When an axle pawl holds this sun gear, a bicycle hub should step up by about 1.22, through planets whose 29-tooth step meshes with it and whose 14-tooth step drives a 78-tooth ring gear. The mesh is module 0.7 at 20 degrees with centres at 22.2 mm, and the 29-tooth step has a profile shift of -0.3 modules; with heights from the hub unit's foot, the 29-tooth step spans 31 to 34.3 mm and a smaller step lies below it. The carrier has a 22.5 mm seat from 34.4 to 40 mm, and another sun ends at 30.6. The pawl is 5 mm long, centred at 36 mm, lies within 16.5 mm across when folded and reaches a 19 mm circle when raised; the sun slides over it from above and then holds 18 N m at the peak. The pawl stops the sun only from running forward, which is anticlockwise seen from above. Output is 200,000 a year, all running in grease.

The ratio is 1 + z/29 x 14/78, and 36 teeth make it 1.223. The teeth run from 30.7 to 34.3 mm, which covers the whole width of the planet step and leaves 0.1 mm to the neighbour on either side.

Above them a 22.44 mm hub turns in the carrier's seat with 0.06 mm of play. It stays under the tooth roots, so a hob can run out over it.

The bore is 17 mm, clear of the folded pawl, with 12 notches out to 19.2 mm. At 9 mm radius the pawl pushes with 18 / 0.009 = 2 kN on a steep flank, about 400 MPa over 5 by 1 mm, so the part is 16MnCr5, broached and case-hardened. The hub keeps 1.6 mm of wall behind the notches.

The lower mouth opens to 19.4 mm at 30 degrees. It catches the raised pawl and folds it as the sun comes down.

CAD program (FreeCAD, mm):

```python
"""Small sun."""

import math
import FreeCAD as App
import Part
from FreeCAD import Vector

teeth, shift, addendum, depth = 36, -0.41, 0.85, 0.9
module, pressure_angle, backlash = 0.7, 20, 0.07  # the backlash comes off each gear
play = 0.06
end_play = 0.1
corner_r = 0.5
upper_roof_z = 34.4
upper_seat_d, upper_seat_z = 22.5, 40
sun_36_z = 30.7
ratchet_teeth, ratchet_d, ratchet_root_d, ratchet_land, ratchet_slope = 12, 17, 19.2, 10, 12
mouth_d, mouth_angle = 19.4, 30  # each bore's lower mouth presses the axle's pawls down as the unit slides on
mouth_l = (mouth_d - ratchet_d) / 2 / math.tan(math.radians(mouth_angle))


def polar(r, angle):
    return Vector(r * math.cos(math.radians(angle)), r * math.sin(math.radians(angle)), 0)


def spline(points):
    curve = Part.BSplineCurve()
    curve.interpolate(points)
    return curve.toShape()


def tangent_arc(edge, start, end):
    """Arc from start, the end of edge, that carries on in the edge's direction."""
    tangent = edge.tangentAt(edge.LastParameter)
    chord = end - start
    length = chord.Length
    along = chord * (1 / length)
    middle = start + (tangent + along) * (length / 2 / (1 + tangent.dot(along)))
    return Part.Arc(start, middle, end).toShape()


def gear_outline():
    """Involute teeth, one on +x, whose fully round roots are tangent to the flanks."""
    alpha, tip = math.radians(pressure_angle), module * (teeth + 2 * shift + 2 * addendum) / 2
    base = module * teeth / 2 * math.cos(alpha)
    foot = max(module * (teeth / 2 + shift - depth), base + 0.02)
    half = (math.pi / 2 + 2 * shift * math.tan(alpha) - backlash / module) / teeth + math.tan(alpha) - alpha
    first, last = (math.tan(math.acos(base / r)) for r in (foot, tip))
    rolls = [first + (last - first) * k / 6 for k in range(7)]
    # (radius, angle from the tooth's middle) from foot to tip
    flank = [(base * math.hypot(1, roll), math.degrees(half - roll + math.atan(roll))) for roll in rolls]
    foot_r, foot_angle = flank[0]
    pitch = 360 / teeth

    edges = []
    for k in range(teeth):
        middle = k * pitch
        rising = [polar(r, middle - angle) for r, angle in flank]
        falling = [polar(r, middle + angle) for r, angle in reversed(flank)]
        falling_edge = spline(falling)
        edges += [
            spline(rising),
            Part.Arc(rising[-1], polar(tip, middle), falling[0]).toShape(),
            falling_edge,
            tangent_arc(falling_edge, falling[-1], polar(foot_r, middle + pitch - foot_angle)),
        ]
    return Part.Wire(edges)


def ratchet_notch():
    """One notch of a sun's bore. Its steep flank meets the axle's pawl when the sun tries to run forward."""
    return [
        polar(ratchet_d / 2 - 0.2, 0),
        polar(ratchet_root_d / 2, 0),
        polar(ratchet_root_d / 2, ratchet_land),
        polar(ratchet_d / 2 - 0.2, ratchet_land + ratchet_slope),
    ]


d, z, top = upper_seat_d - play, upper_roof_z - end_play, upper_seat_z - end_play

hub = Part.makeCylinder(d / 2, top - z, Vector(0, 0, z))
hub = hub.makeChamfer(corner_r, [e for e in hub.Edges if e.CenterOfMass.z > top - 0.01])

bore = Part.makeCylinder(ratchet_d / 2, upper_seat_z)
points = ratchet_notch()
notch = Part.Face(Part.makePolygon(points + points[:1])).extrude(Vector(0, 0, upper_seat_z))
bore = bore.multiFuse([
    notch.rotated(Vector(0, 0, 0), Vector(0, 0, 1), k * 360 / ratchet_teeth) for k in range(ratchet_teeth)
])

mouth = Part.makeCone(mouth_d / 2, ratchet_d / 2, mouth_l, Vector(0, 0, sun_36_z))

gear = Part.Face(gear_outline()).extrude(Vector(0, 0, z - sun_36_z))
gear.translate(Vector(0, 0, sun_36_z))

result = gear.fuse(hub).cut(bore).cut(mouth)
Part.show(result)
```
